This plate joins the post of a roof-top weather vane to the building.

Measured from the plate's centre:
- Four M12 studs stand on a 150 mm circle, 90 degrees apart. Each has a nut and a 24 mm washer above and below the plate, so that the post can be set plumb.
- A round socket, 76 mm in outer diameter, stands on the centre of the top face and holds the post. It is closed to rain all round, so the joint must vent downward.
- The lightning wire's lug is held by an M8 × 12 screw with a 16 mm washer, 70 mm from the centre and midway between two studs.

In a storm the post brings a bending moment of about 1,000 Nm from any direction. The plate stays outdoors for good, in rain and frost. We need 20 a year.

The worst direction is along a diagonal of the studs, where one stud carries 1,000 / 0.15 = 6.7 kN. An 8 mm weld round the socket ends at a radius of 46 mm, which leaves a 29 mm lever to the stud. Over a strip 70 mm wide, 12 mm of plate sees 6,700 × 29 × 6 / (70 × 12²) = 116 MPa. That suits 316 stainless, which yields at 205 MPa, welds well and needs no paint.

The disc is 190 mm across, so the washers sit 8 mm inside its rim. The stud holes are 13.5 mm, which leaves room to tilt the plate when the post is plumbed. The outline and stud holes are laser-cut. The M8 thread for the wire and the 8 mm vent in the centre are drilled. The thread lies well outside the weld.

The part in OpenSCAD (millimetres):

```openscad
// Flange.

$fn = 96;

flange_d = 190;
flange_t = 12;
bolt_pcd = 150;  // four M12 bolts on PCD 150
bolt_hole = 13.5;
earth_r = 70;
earth_hole = 8;  // M8 for the building's lightning wire
flange_vent = 8;

eps = 0.01;

module hole(d) {
    translate([0, 0, -eps])
        cylinder(d = d, h = flange_t + 2 * eps);
}

difference() {
    cylinder(d = flange_d, h = flange_t, $fn = 288);

    for (a = [45 : 90 : 315])
        rotate([0, 0, a])
            translate([bolt_pcd / 2, 0, 0])
                hole(bolt_hole);

    translate([earth_r, 0, 0])
        hole(earth_hole);

    hole(flange_vent);
}
```
